A walking robot's shin is an open channel, and this part joins a rubber foot to its lower end. Datum: centre of the foot's flat top, z up.

1. The foot is a dome of 9.2 mm radius with an M3 thread on its axis, screwed on from above.
2. The channel ends at z = 0. Its side walls face each other at y = ±14.5 and are flat for 3.4 mm either side of x = 0.
3. Each wall has two 2.4 mm holes at x = 0, z = 4.2 and 9.2, for M2 screws from outside.
4. The channel's front wall has its inner face at x = 9.6.
5. The foot pushes up with 17 N at each step, on indoor floors.
6. Make 2,400 a year.

The foot needs a flat seat and the channel two upright faces, so I bend one strip of aluminium into a U with a round middle. The disc has the foot's 9.2 mm radius, which clears the front wall by 0.4 mm.

The lugs are 6.4 mm wide, to stay on the flat of the walls, and 28.7 mm over their outsides, which leaves 0.15 mm a side to slide in. They are 12 mm high, enough for both screws.

I use 2 mm sheet because it gives an M2 thread one diameter of depth, so no nuts are needed inside the narrow channel. The lower thread, at 4.2 mm, runs into the end of the bend, so the holes are drilled and tapped after bending.

Strength is ample. Half the load, 8.5 N, at 13.3 mm gives 113 N·mm at the centre hole. Over 15 × 2² / 6 = 10 mm³ that is 11 MPa.

The model, in CadQuery:

```python
"""Foot holder. Closes the shin's end; the foot is screwed to its underside. Its lugs are tapped, one diameter deep."""

import cadquery as cq

SHEET = 1.5
HEAVY_SHEET = 2
M2 = 2.0
M3_FREE = 3.4
FORK_PLAY = 0.15  # on each side of what slides into a bent fork or channel; the screws then draw the cheeks home
SHIN_HALF = 16
SHIN_END = -114.3
FOOT_R = 9.2
FOOT_SCREWS = (-105.1, -110.1)
FOOT_HOLDER_HALF = SHIN_HALF - SHEET - FORK_PLAY


def flange(width, reach, corner, t=SHEET, root=2):
    """A square flange. Its outside corner is at y = FOOT_HOLDER_HALF, z = 0: it leaves the plate there, and stands up."""
    half = FOOT_HOLDER_HALF
    return (
        cq.Workplane("YZ")
        .moveTo(half - 2 * t - root, 0)
        .lineTo(half - 2 * t, 0)
        .tangentArcPoint((2 * t, 2 * t))
        .lineTo(half, reach)
        .lineTo(half - t, reach)
        .lineTo(half - t, 2 * t)
        .tangentArcPoint((-t, -t))
        .lineTo(half - 2 * t - root, t)
        .close()
        .extrude(width / 2, both=True)
        .edges("|Y and >Z")
        .fillet(corner)
    )


def bent_foot_holder():
    lug, height = 6.4, 12
    plate = cq.Workplane("XY").circle(FOOT_R).circle(M3_FREE / 2).extrude(HEAVY_SHEET)
    side = flange(lug, height, 1.5, HEAVY_SHEET)
    return plate.union(side).union(side.mirror("XZ"))


screws = (
    cq.Workplane("XZ")
    .pushPoints([(0, z - SHIN_END) for z in FOOT_SCREWS])
    .circle(M2 / 2)
    .extrude(SHIN_HALF, both=True)
)

result = bent_foot_holder().cut(screws)
```
